A small trolley carries a glue tank next to a dispensing robot; you design its platform. Positions are (x, y) from the platform's centre.

The tank is 168 mm in diameter and stands at (-2.3, -61). Its floor has four M5 threads, 7 mm deep, on a 138 mm circle, turned by -16 degrees from the x axis. From the middle of that floor an outlet fitting with a 42 mm flange points down; it is screwed in from below and reaches 20 mm under the tank. Swivel castors hang on 34 mm pads at (±113, -156), (-113, 174) and (118, 174). A valve post with a foot of 20 x 12.7 mm stands at x 116 to 136, y 184 to 196.7.

Full, the trolley weighs about 24 kg, and someone closing the tank adds 300 N. Floors are dry, with some glue. 300 trolleys a year.

The platform only has to join four castors, a tank and a post, so a flat plate is enough. It is cut by laser from 6.35 mm S235, which welds well to the castor pads and the post, and is painted after welding.

Its size follows the outermost neighbours: 280 mm covers the pads and the post in width, and 396 mm keeps the post's foot on the plate. The corners have a 3 mm radius.

About 500 N stand on the tank's place, 95 mm from the front castors and 235 mm from the rear ones, so the plate sees 500 x 95 x 235 / 330 = 33,800 N mm. Across the outlet hole 234 mm of width remain, which gives 33,800 / (234 x 6.35² / 6) = 22 MPa.

The outlet hole is 46 mm, 2 mm clear all round the flange, so the fitting can be taken out with the tank in place. Four 5.5 mm holes take the tank's screws. An M5 x 12 leaves 5.65 mm in the tank's floor.

The model, in FreeCAD:

```python
"""Trolley plate."""

import FreeCAD as App
import Part
from FreeCAD import Vector

CLEARANCE = {3: 3.4, 4: 4.5, 5: 5.5, 6: 6.6, 8: 9}
TROLLEY = App.Placement(Vector(-434, 276, 0), App.Rotation(Vector(0, 0, 1), 4))
TROLLEY_SIZE = (280, 396)
TROLLEY_T = 6.35
TANK = App.Placement(Vector(-432, 215, 0), App.Rotation(Vector(0, 0, 1), -12))  # like TROLLEY measured from the robot; the two together give the tank's place on the plate
TANK_BOLT_R = 69
OUTLET_FLANGE = 42
ORIGIN = [(0, 0)]


def drill(shape, points, frame, d, depth):
    holes = [Part.makeCylinder(d / 2, depth, frame.multVec(Vector(x, y, 0))) for x, y in points]
    return shape.cut(holes)


def tank_bolts():
    return [(TANK_BOLT_R, 0), (0, TANK_BOLT_R), (-TANK_BOLT_R, 0), (0, -TANK_BOLT_R)]


tank = TROLLEY.inverse() * TANK
width, length = TROLLEY_SIZE
plate = Part.makeBox(width, length, TROLLEY_T, Vector(-width / 2, -length / 2, 0))
plate = plate.makeFillet(3, [e for e in plate.Edges if e.BoundBox.ZLength > TROLLEY_T / 2])
plate = drill(plate, tank_bolts(), tank, CLEARANCE[5], TROLLEY_T)
plate = drill(plate, ORIGIN, tank, OUTLET_FLANGE + 4, TROLLEY_T)

result = plate
Part.show(result)
```
